A hand grease pump is screwed to the front of a robot's moving carriage, and its reservoir sticks up past the carriage's top edge. Behind it, in the open, runs a fabric cover band. I want a backing that keeps hands, the pump lever and spilt grease off that band.

Zero is the line through the pump's two M6 threads, which are 40 mm apart. The pump's foot is 56 mm wide, 6 mm thick and reaches from -10 to 102 mm; it may sit on your part. The carriage's top edge is at 108 mm. The reservoir stands from 111 to 250 mm, 60 mm in diameter, its axis 44 mm ahead of the foot's rear face. The band lies 19 mm behind the carriage's front face.

Allow for a 50 N push at the top. One per robot, 200 a year.

The pump's own screws can hold the backing, so it needs no fastening of its own: a flat plate trapped between carriage and pump foot. I laser-cut it from 3 mm S235 and powder-coat it.

It is 80 mm wide, 10 mm more than the reservoir on each side. It is 263 mm high, from 10 mm below the screws, level with the foot's lower end, to 253 mm above them, just past the reservoir's top.

The upper 145 mm stand free above the carriage. A 50 N push there bends the plate by 50 × 145³ / (3 × 210,000 × 187) = 1.3 mm, far from the band 19 mm behind. Sheet of half the thickness would give eight times as much and would tremble as the carriage moves.

The two 6.6 mm holes, 40 mm apart, are clearance for M6. The corners are rounded by 2 mm, because hands work the lever beside them.

The part in CadQuery (millimetres):

```python
"""Pump plate. Origin: middle of the face on the carriage, y up, z toward the pump; the line through the two screws, the brief's zero, is at y = -121.5."""

import cadquery as cq

PLATE_3 = 3.04
CLEAR = {3: 3.4, 4: 4.5, 5: 5.5, 6: 6.6, 8: 9, 10: 11, 12: 13.5, 16: 17.5}  # ISO 273
PUMP_SCREWS = 40
PUMP_PLATE, PUMP_PLATE_EDGE = (80, 263), 10  # behind pump and reservoir; its screws to its lower edge
size = PUMP_PLATE
thickness = PLATE_3
holes = [(i * PUMP_SCREWS / 2, PUMP_PLATE_EDGE - PUMP_PLATE[1] / 2) for i in (-1, 1)]
hole_d = CLEAR[6]
corner = 2

plate = (
    cq.Workplane("XY")
    .rect(*size)
    .extrude(thickness)
    .edges("|Z")
    .fillet(corner)
    .cut(cq.Workplane("XY").pushPoints(holes).circle(hole_d / 2).extrude(thickness))
)

result = plate
```
